On each side of a toy transmitter the thumb trims the flight by rocking a round pad in four directions. Design that pad; two per set make 400,000 a year.

It sits on a bought four-way switch. Measure heights from the switch's pivot. The switch's stem is 3.2 mm square, ends 5.5 mm up and tilts 4° each way under about 1.6 N. Its body, 10 mm square, ends 1.3 mm up. The housing's face lies from 5.5 to 7.5 mm up, with a round opening 15.9 mm across that widens a little at the top.

The pad must not touch the face at full tilt, and a child must not be able to pull it out through the opening. The thumb should feel the directions without looking.

A child pulls at anything that stands out, so the press fit alone isn't trusted. Below the face the pad has a flange 17 mm across, wider than the 15.9 mm opening. It lies 1.1 mm under the face; at 4° its rim rises 8.5 x sin 4° = 0.6 mm and still clears.

The visible part is 14.4 mm across, 0.75 mm free all round, and stands 1.5 mm above the face. Its top is slightly dished to hold the thumb. Four arrows, with grooves between them, are sunk about 0.4 mm.

Underneath, a square socket takes 3 mm of the stem. It has 0.1 mm of play and four small ribs that crush as the pad is pressed on, so moulding tolerance neither loosens the pad nor splits the socket. It is an ABS moulding, hollow below so that the top doesn't sink beside the socket, and gated at the flange, where the mark is hidden. Over the socket a faint sink is to be expected: its walls are 1.8 mm thick where they meet the 1.4 mm top, and 0.6 x 1.4 = 0.8 mm is the usual limit. They are that thick only above the stem, where the hole narrows to leave a shoulder that rests on the stem's end, and the sink only deepens the dish a little.

CAD program (FreeCAD, mm):

```python
"""Trim pad. Heights are from the transmitter's underside; the switch's pivot is at z = 20.5."""

import math
import FreeCAD as App
import Part
from FreeCAD import Vector

PLAY = 0.1
BITE = 0.1
RIB_R = 0.2
RIB_L = 1.5
WALL = 2
FACE = 28
PAD_D = 14.4
PAD_TOP = 29.5
PAD_STEM = 3.2
PAD_STEM_TOP = 26
PAD_FLANGE_GAP = 1.1


def peg(d, z0, z1, draft=1):
    """A round boss or core pin, d across at z0, that narrows toward z1."""
    height = abs(z1 - z0)
    return Part.makeCone(d / 2, d / 2 - height * math.tan(math.radians(draft)), height,
                         Vector(0, 0, z0), Vector(0, 0, z1 - z0))


def outline(w, l, z, r=0):
    """A rectangular wire about the z axis, w by l, with corners of radius r."""
    x, y = w / 2 - r, l / 2 - r
    corners = [(x, y), (-x, y), (-x, -y), (x, -y)]
    if not r:
        return Part.makePolygon([Vector(cx, cy, z) for cx, cy in corners + corners[:1]])
    arcs = [Part.makeCircle(r, Vector(cx, cy, z), Vector(0, 0, 1), 90 * k, 90 * k + 90)
            for k, (cx, cy) in enumerate(corners)]
    edges = []
    for k, arc in enumerate(arcs):
        before = arcs[k - 1]
        edges.append(Part.makeLine(before.valueAt(before.LastParameter), arc.valueAt(arc.FirstParameter)))
        edges.append(arc)
    return Part.Wire(edges)


def block(w, l, z0, z1, r=0, draft=1):
    """A rib, pad or pocket, w by l at z0, that narrows toward z1."""
    inset = abs(z1 - z0) * math.tan(math.radians(draft))
    end_r = max(r - inset, 0.1) if r else 0
    return Part.makeLoft([outline(w, l, z0, r), outline(w - 2 * inset, l - 2 * inset, z1, end_r)], True, True)


def turned(*points):
    """A solid of revolution about z through points (r, z)."""
    profile = Part.Face(Part.makePolygon([Vector(r, 0, z) for r, z in points + points[:1]]))
    return profile.revolve(Vector(0, 0, 0), Vector(0, 0, 1), 360)


def crush_ribs(across_seat, mouth, floor, angles, bite=BITE):
    """Ribs along a seat's wall, from a lead-in at mouth to the seat's floor. They yield, so the hub round them doesn't."""
    rib = turned((0, mouth), (RIB_R / 8, mouth), (RIB_R, mouth + math.copysign(0.4, floor - mouth)), (RIB_R, floor), (0, floor))
    rib = rib.translated(Vector(across_seat / 2 - bite + RIB_R, 0, 0))
    return [rib.rotated(Vector(0, 0, 0), Vector(0, 0, 1), angle) for angle in angles]


def polar_cuts(points, radius, start=0):
    """Four cutters through points (x, y), spread about z at radius, that sink 0.5 into the pad's top."""
    z = PAD_TOP - 0.5
    profile = Part.Face(Part.makePolygon([Vector(radius + x, y, z) for x, y in points + points[:1]]))
    cutter = profile.extrude(Vector(0, 0, 1))
    return [cutter.rotated(Vector(0, 0, 0), Vector(0, 0, 1), start + angle) for angle in range(0, 360, 90)]


PAD_FLANGE = FACE - WALL - PAD_FLANGE_GAP

pad = turned((0, PAD_TOP - 0.3), (PAD_D / 2 - 0.9, PAD_TOP), (PAD_D / 2 - 0.4, PAD_TOP), (PAD_D / 2 - 0.05, PAD_TOP - 0.4), (PAD_D / 2, PAD_FLANGE), (PAD_D / 2 + 1.3, PAD_FLANGE),
             (PAD_D / 2 + 1.35, PAD_FLANGE - 1), (PAD_D / 2 - 1.2, PAD_FLANGE - 1), (PAD_D / 2 - 1.3, PAD_TOP - 1.7), (0, PAD_TOP - 1.7))
pad = pad.fuse(block(PAD_STEM + 2.5, PAD_STEM + 2.5, PAD_TOP - 1.6, PAD_STEM_TOP - 3, 0.8)).removeSplitter()
pad = pad.cut(block(PAD_STEM + PLAY, PAD_STEM + PLAY, PAD_STEM_TOP - 3, PAD_STEM_TOP, draft=0))
pad = pad.multiFuse(crush_ribs(PAD_STEM, PAD_STEM_TOP - RIB_L - 0.4, PAD_STEM_TOP, range(0, 360, 90))).removeSplitter()
pad = pad.cut(block(PAD_STEM + 0.5, PAD_STEM + 0.5, PAD_STEM_TOP - 3, PAD_STEM_TOP - 2.6, draft=45))
pad = pad.cut(peg(PAD_STEM - 1, PAD_STEM_TOP, PAD_TOP - 1.7))

# four arrows between four grooves
grooves = polar_cuts([(-2.2, -0.25), (2.2, -0.55), (2.2, 0.55), (-2.2, 0.25)], 4.4, 45)
heads = polar_cuts([(-0.6, -1.4), (1.1, 0), (-0.6, 1.4)], 4.9)
tails = polar_cuts([(-0.35, -1.1), (0.35, -1.1), (0.35, 1.1), (-0.35, 1.1)], 3.2)
pad = pad.cut(Part.makeCompound(grooves + heads + tails))

result = pad.removeSplitter()
Part.show(result)
```
